People climb into the simulator over a steel sill, and between that sill and the wooden floor there is a hole. Cover it with something they can step on.

With x = 0 at mid-cabin, y ahead and the floor's top as height zero:
- The sill is a 6.35 mm plate on edge. Its outer face is at x = −654 and its top edge at height zero.
- The floor is 15 mm plywood and begins at x = −480.
- The doorway's jambs stand at y = −460 and y = 220.

The heaviest user weighs 120 kg and may put the whole weight on one foot in the middle. Nobody should trip on it. It has to come off for access to the cables below. Shoes will scuff it, but it stays dry. Quantity: 12 a year.

The cover lies on the floor's top, so its thickness becomes a step. That calls for thin, strong sheet: 3.04 mm mild steel, laser-cut and powder coated.

The free span is from the sill's inner face to the floor's edge, 168 mm. One foot in the middle gives 1,177 N × 168 / 4 = 49 N m. If about 270 mm of the plate's length shares it, the modulus is 270 × 3.04² / 6 = 416 mm³, and the stress about 119 MPa. S235 yields at 235.

The plate measures 224 × 676 mm. It reaches the sill's outer face and laps 50 mm onto the floor, with 2 mm free at each jamb. Three 4.5 mm holes in that lap take tapping screws, so it lifts off with a screwdriver. At the sill it simply rests. The corners are rounded by 5 mm.

CAD program (CadQuery, mm):

```python
"""Tread. Bridges from the sill to the floor. Here z counts from the cabin's belly, so the floor's top lies at z = 89.8."""

import cadquery as cq

COVER_T = 3.04
TUBE = 50.8
GLUE_LINE = 0.12
DOOR_REAR, DOOR_FRONT, DOOR_X = -460, 220, -674  # the door ends at the sill
DOOR_CAP_T = 7.94
DOOR_CAP_X = DOOR_X + GLUE_LINE
BUFFER_H = 12
SILL_X = DOOR_CAP_X + DOOR_CAP_T + BUFFER_H
RAIL_Z = 24
FLOOR_Z, FLOOR_T, FLOOR_HALF = RAIL_Z + TUBE, 15, 480
FLOOR_TOP = FLOOR_Z + FLOOR_T
TREAD_SCREW_Y = (-380, -120, 140)
CLEAR = {3: 3.4, 4: 4.5, 5: 5.5, 6: 6.6, 8: 9, 10: 11, 12: 13.5, 16: 17, 20: 21}


def tread_screws():
    return [(25 - FLOOR_HALF, y) for y in TREAD_SCREW_Y]


tread = (
    cq.Workplane("XY", origin=(SILL_X, DOOR_REAR + 2, FLOOR_TOP))
    .box(50 - FLOOR_HALF - SILL_X, DOOR_FRONT - DOOR_REAR - 4, COVER_T, centered=False)
    .edges("|Z")
    .fillet(5)
    .faces(">Z")
    .workplane(origin=(0, 0, 0))
    .pushPoints(tread_screws())
    .hole(CLEAR[4])
)

result = tread
```
